A small drone lands on smooth tables and floors, and its hard hollow legs need tips that grip and don't scratch.

1. The leg's end is 6.6 mm across, with a 4.0 mm bore that is straight for 4 mm and has a 0.25 mm chamfer at its mouth.
2. The leg leans 15° from upright. The centre of its end face is 2.7 mm above the floor.
3. Landings press on the tip with up to 10 N, partly sideways.
4. It is pushed in by hand without glue, and must not come off in a bag or in the post.
5. With three to a craft, we need 600,000 a year.

Grip and a soft touch call for a rubbery material, and TPE can be moulded as quickly as the hard plastics. The tip is a button 6.4 mm across, so it stays 0.1 mm inside the leg's edge all round, and 2.4 mm tall.

Because the leg leans, the tip stands on its edge and not on its end face. That edge has a radius of 1.9 mm, which gives the floor a round surface at any small tilt.

The peg is 4.25 mm thick in a 4.0 mm bore. Two rings on it swell to 4.55 mm on the side toward the button and taper toward the peg's end, so they slide in easily and resist being pulled out. They are soft enough to strip out of a plain mould without slides. A 0.4 mm chamfer starts the peg in the bore.

CAD program (CadQuery, mm):

```python
"""Foot. Two barbed rings on its peg grip the leg's bore."""

import cadquery as cq

LEG_BORE = 4
FOOT_D, FOOT_H, FOOT_R, FOOT_PEG, FOOT_PRESS, FOOT_BARB = 6.4, 2.4, 1.9, 4, 0.25, 0.3


foot = cq.Workplane("XY").circle(FOOT_D / 2).extrude(-FOOT_H).faces("<Z").edges().fillet(FOOT_R)
peg = cq.Workplane("XY").circle((LEG_BORE + FOOT_PRESS) / 2).extrude(FOOT_PEG).faces(">Z").edges().chamfer(0.4)
foot = foot.union(peg)
for z in (1, 2.4):
    barb = cq.Workplane("XY", origin=(0, 0, z)).circle((LEG_BORE + FOOT_PRESS + FOOT_BARB) / 2).extrude(1, taper=10)
    foot = foot.union(barb)

result = foot
```
